A manipulator's column is a round tube with a cold-formed rectangular tube to EN 10219, the spine, welded along its front. The spine measures 80 x 40 mm with 4 mm walls, so 72 x 32 inside, with inner corners of 2 mm radius. Heights count from its lower end: the seam to the round tube runs from 0 to 765 mm, along the middle of one 80 mm wall. Cross pins through the side walls pull the spine away from the round tube, with up to 26 kN at 30 mm and 19 kN at 780 mm. We need a stiffener inside the spine at each end of the seam that brings this pull from the side walls to the seam. Rain and coating fluid must still run out. 200 are needed a year.

The pins load the side walls, but the seam lies in the middle of the rear wall. Without a stiffener that 4 mm wall has to bend to pass the pull across. A flat plate set square across the spine carries it in its own plane instead.

The web is laser-cut from 3 mm S355 and welded all round, so it needs no bends and no machining. At 70 x 30 mm it leaves 1 mm to each wall of a tube of exact size, which can still be welded. A gap of 0.2 mm would be too tight for tube as it comes from the mill. With the sides 0.8 and 0.5 mm under size and the walls 0.4 mm over, only 70.4 x 30.7 mm is left inside, so a web of 71.6 x 31.6 mm can be 1.2 mm too wide and 0.9 mm too deep to slide in. Its corners have a 6 mm radius, because the mill may round the tube's inner 2 mm to 5.6 mm, and corners of 4 mm would then jam in the smallest tube. Where the tube's corners do have 2 mm, the gap grows to 3 mm over a short length, which the weld bridges. The bead of the tube's own weld is ground off inside as far as the web slides in. A 6 mm hole in the middle lets water and coating fluid drain.

The model, in OpenSCAD:

```openscad
// Spine web. Welded all round inside the spine. It takes the pins' pull from the side walls to the column's seam, and its hole drains the spine.
// z = 0 is the web's underside, which sits 3 mm above the spine's lower end for one web and 762 mm above it for the other.

$fn = 96;

SPINE_W = 80;
SPINE_D = 40;
SPINE_WALL = 4;
SPINE_WEB_T = 3;
SPINE_WEB_GAP = 1;  // the gap lets the web into the smallest tube that the mill may send
SPINE_DRAIN_D = 6;
SPINE_WEB_R = 6;  // clears the tube's inner corners, which the mill may round to 5.6

inset = 2 * (SPINE_WALL + SPINE_WEB_GAP);

module rounded_rectangle(w, d, r) {
    offset(r)
        square([w - 2 * r, d - 2 * r], center = true);
}

linear_extrude(SPINE_WEB_T)
    difference() {
        rounded_rectangle(SPINE_W - inset, SPINE_D - inset, SPINE_WEB_R);
        circle(d = SPINE_DRAIN_D);
    }
```
